Needed: 20,000 nuts a year to clamp a sensor's bulkhead fitting in a sheet panel.

- The fitting has a 1/2-20 UNF male thread, from 1.9 to 21.5 behind its shoulder, with a 0.9 chamfer at the end.
- The panel is 2 to 9 thick, with a 13 mm hole.
- Behind this nut, a tube nut needs 8 mm of full thread on the same fitting.
- Fitters tighten to 15 N·m, with the 11/16 spanner that they already use on the fitting.
- Surroundings: damp air, oil mist, -20 to 80 °C.
- It should go on either way round.

The thread budget sets the thickness: 21.5 less 9 of panel, 8 of tube nut and 0.9 of chamfer leaves 3.6. The nut is 3.5, so on the thickest panel the tube nut gets 8.1 of full thread. A nut of three whole pitches of 1.27, 3.8 thick, would leave it only 7.8, 0.2 short.

The nut is free-cutting brass C360, drilled, tapped and parted from 17.4 hexagon bar, the size for an 11/16 spanner. At 15 N·m it pulls about 15 / (0.2 × 0.0127) = 5.9 kN. Its round face bears on the panel from 13.2 to 17.4 across, 101 mm², so the pressure is 58 MPa.

Both faces have the same 25 degree corner chamfer and a 0.25 lead-in at the thread, so it doesn't matter which side goes on first.

The part in CadQuery (millimetres):

```python
"""Locknut."""

from math import cos, radians, tan
import cadquery as cq

HEX_AF = 17.4
HEX_ANGLE = 25
UNF_D = 12.7
NUT_T = 3.5  # leaves the tube nut its 8 of full thread behind a 9 panel
NUT_CHAMFER = 0.25


def turned(*points):
    """Revolves an outline of (radius, height) points about the axis."""
    return cq.Workplane("XZ").polyline(points).close().revolve(360, (0, 0, 0), (0, 1, 0))


def crown(z, way, angle=HEX_ANGLE):
    """Chamfers the corners of the nut's hexagon, from its face at z."""
    return turned((HEX_AF / 2, z), (HEX_AF, z), (HEX_AF, z + way * HEX_AF / 2 * tan(radians(angle))))


nut = (
    cq.Workplane("XY")
    .transformed(rotate=(0, 0, 30))
    .polygon(6, HEX_AF / cos(radians(30)))
    .circle(UNF_D / 2)
    .extrude(NUT_T)
    .cut(crown(0, 1))
    .cut(crown(NUT_T, -1))
    .edges("%CIRCLE")
    .edges(cq.selectors.RadiusNthSelector(0))
    .chamfer(NUT_CHAMFER)
)

result = nut
```
